The steering handle of a hanging sheet lifter is fixed to the side of its main beam at two places. This part gives the handle its seat at each place.

- Beam: square steel tube 80 mm high with a 4 mm wall. It holds a vacuum, so nothing may pierce it.
- Handle: ends in a plate 8 mm thick, 64 mm wide and 72 mm high. The plate has two 9 mm holes, one above the other, 36 mm apart and 17 mm outboard of its upright centre line. The upper hole is 13 mm above the beam's centre line.
- The handle must come off for repair.
- Load: 300 N down on the grips, 845 mm out from this seat, shared by both places.
- Painted with the frame; indoors.
- 400 a year.

Each seat takes 300 N × 845 mm / 2, or 127 N m. The handle plate tips about the seat's lower edge, 48 mm below the upper screw, so that screw pulls with at most 2.6 kN. An M8 thread carries this easily if it is deep enough.

The beam's 4 mm wall would give only three turns of thread and would leak. A 12 mm plate of S235 welded to the wall solves both. An M8 × 20 screw, through a washer and the 8 mm handle plate, enters it by 10.4 mm and stops short of the beam.

The outline is laser-cut, 64 × 60 mm with 5 mm corners, as wide as the handle plate and within the beam's height. The two holes are drilled in a jig and tapped M8, since a thread needs a truer hole than the laser leaves in thick plate.

The model, in build123d:

```python
"""Handle pad. z = 0 lies on the beam's side, x points outboard, and y = 0 is 5 mm below the beam's centre line."""

from build123d import *

THICK_PLATE = 12
PLATE_R = 5
FLANGE_W = 64
FLANGE_Y = 168
HANDLE_PAD_H = 60
HANDLE_BOLT_Y = 185
HANDLE_BOLT_PITCH = 36
HANDLE_M = 8

with BuildPart() as pad:
    with BuildSketch():
        RectangleRounded(FLANGE_W, HANDLE_PAD_H, PLATE_R)
    extrude(amount=THICK_PLATE)
    with Locations((HANDLE_BOLT_Y - FLANGE_Y, 0)), GridLocations(0, HANDLE_BOLT_PITCH, 1, 2):
        Hole(HANDLE_M / 2)

result = pad.part
```
